Each rear wheel of a 92 kg vehicle is guided by two equal links, one above the other. Design the link. The upper one is the same piece turned end for end.

- It joins two parallel pins of 8 mm, 66 mm apart. They pass through posts 91.6 mm wide, whose faces stand 8 mm from the pins' axes toward the link.
- It turns on flanged plain bushes, 10 mm outside and 8 long, with flanges 1 mm thick against the posts and 0.2 mm of play per side.
- It swings from 13 degrees below level to 11 above.
- A damper 36 mm across hangs on the middle of one pin and fills the first 35 mm from it.
- Driving loads that pin with 630 N along its axis, a kerb with 1,900 N.

Wet and gritty surroundings. 400 a year.

The damper takes the middle, so the link becomes an H: two legs outside the posts and a crossbar near the pin that has no damper. It is milled from 6061-T6 plate, and the bores of both legs are reamed in line.

The legs are 8 mm wide, the bushes' length, and 16 high, which leaves 3 mm round each 10 mm bore. The crossbar lies 12 to 24 mm from its pin. At 13 degrees of swing its straight edge still clears the post by about 2 mm, but the 4.5 mm fillets where it meets the legs pass the post's side edges with only about 0.3 mm to spare.

The kerb sets the shape. The post pushes on one leg only. Bent over the full 42 mm from crossbar to pin, it would see 468 MPa, beyond yield. Haunches 19 mm wide and 28 long leave 14 mm of free leg and bring that to 156 MPa. They still leave 56 mm between them for the damper.

Lead-ins of 0.5 mm on the inner faces start the bushes.

The model, in build123d:

```python
"""Wishbone."""

from build123d import *

SIDES = {1: "left", -1: "right"}
X = Vector(1, 0, 0)
UP = (Align.CENTER, Align.CENTER, Align.MIN)
CUT = Mode.SUBTRACT
LEAD_IN = 0.5
LINK = 66
LINK_R = 8
ARM_IN = 47
ARM_OUT = 55
ARM_BAR = (12, 24)
HAUNCH_W, HAUNCH_L, HAUNCH_R = 19, 28, 8  # between the crossbar and each long leg
PIN_BUSH = 10


def outline(corners):
    """A flat face through corners (x, y, z); a fourth number rounds that corner."""
    face = Face(Wire.make_polygon([c[:3] for c in corners]))
    for radius in {c[3] for c in corners if len(c) > 3}:
        spots = [Vector(c[:3]) for c in corners if c[3:] == (radius,)]
        face = face.fillet_2d(radius, [v for v in face.vertices() if any((Vector(v) - p).length < 1e-4 for p in spots)])
    return face


def drawn(plane, corners):
    """Corners (u, v) or (u, v, radius) of a sketch on a plane, in space."""
    return [(*plane.from_local_coords(c[:2]), *c[2:]) for c in corners]


def both(half, axis=1):
    """A symmetric outline from its one half."""
    return [*half, *[tuple(-v if i == axis else v for i, v in enumerate(c)) for c in reversed(half)]]


def slab(plane, corners, amount, mode=Mode.ADD, **words):
    extrude(outline(drawn(plane, corners)), amount, dir=plane.z_dir, mode=mode, **words)


def holes(d, points, way, depth):
    with Locations(*[Plane(p, z_dir=way) for p in points]):
        Cylinder(d / 2, depth, align=UP, mode=CUT)


def lead_in(d, points, way, size=LEAD_IN):
    """Chamfers the mouths of holes."""
    with Locations(*[Plane(p, z_dir=way) for p in points]):
        Cone(d / 2 + size, d / 2, size, align=UP, mode=CUT)


def bores(d, points, way, depth, through=False):
    """Holes that something is fitted into, with a lead-in at the mouth, or at both if it comes from either end."""
    holes(d, points, way, depth)
    lead_in(d, points, way)
    if through:
        lead_in(d, [Vector(p) + way * depth for p in points], -way)


def along_x(x):
    """A sketch plane across the vehicle: u is y, v is z."""
    return Plane.YZ.offset(x)


def level(z):
    return Plane.XY.offset(z)


with BuildPart() as arm:
    haunch = [(ARM_IN, ARM_BAR[1] + HAUNCH_L, HAUNCH_R), (ARM_IN - HAUNCH_W, ARM_BAR[1], HAUNCH_R)]
    half = [(ARM_IN, -LINK_R), (ARM_OUT, -LINK_R), (ARM_OUT, LINK + LINK_R), (ARM_IN, LINK + LINK_R), *haunch]
    slab(level(-LINK_R), [(ARM_IN, ARM_BAR[0], 4.5), *both(half, 0), (-ARM_IN, ARM_BAR[0], 4.5)], 2 * LINK_R)
    with BuildSketch(along_x(0)):
        SlotCenterPoint((LINK / 2, 0), (0, 0), 2 * LINK_R)
    extrude(amount=ARM_OUT, both=True, mode=Mode.INTERSECT)
    for s in SIDES:
        bores(PIN_BUSH, [(s * ARM_IN, y, 0) for y in (0, LINK)], s * X, ARM_OUT - ARM_IN)

result = arm.part
```
